A roller switch on a drawing machine's carriage finds its zero by passing a small fixed cam on the beam, which is this part. It sits on a washer and is held by an upright M4 screw with a head 7.6 mm across and 2.2 high; from that screw's axis the working face must lie 4 mm toward the switch, and a fitter must be able to shift it by 1 mm either way, because the switch has only 0.56 mm between tripping and bottoming. Above the washer, the roller covers 0.8 to 3.4 mm, its lever 0.5 to 3.7 mm, and the carriage's underside is at 7.5 mm; one goes into each of 1,000 machines a year.

The face must move by a millimetre and then stay. A round collar drilled off centre does both with the one screw it already has: turn it, then clamp it.

It is 8 mm across, with a 4.1 mm hole 1 mm off centre. The face can therefore stand 3 to 5 mm from the screw, and 4 mm at mid-setting. The thin side keeps 0.95 mm of wall.

Setting is fine enough. The fitter turns it until the switch just trips, then 20 degrees more, which adds at most 0.35 of the 0.56 mm.

Height is 4 mm. That covers the roller and lifts the screw's head 0.3 mm above the lever, with 1.3 mm left under the carriage.

I turn it from 6061 bar, drill the hole in a jig and anodise it.

The model, in build123d:

```python
"""Home striker. The origin is the collar's own axis, at its foot; the screw's axis lies at x = -1, and the switch passes on the -y side. At mid-setting, as drawn, the thick side points along the beam. It is turned toward the switch until that just trips, then 20 degrees on, and clamped at 0.4 N m with thread lock."""

from build123d import *

STRIKER_D, STRIKER_H = 8, 4  # the collar on the beam that works the X switch
STRIKER_BORE, STRIKER_THROW = 4.1, 1  # it is drilled off centre, so that turning it sets how far the roller is pressed
UP = (Align.CENTER, Align.CENTER, Align.MIN)

with BuildPart() as striker:
    Cylinder(STRIKER_D / 2, STRIKER_H, align=UP)
    with Locations((-STRIKER_THROW, 0)):
        Hole(STRIKER_BORE / 2)

result = striker.part
```
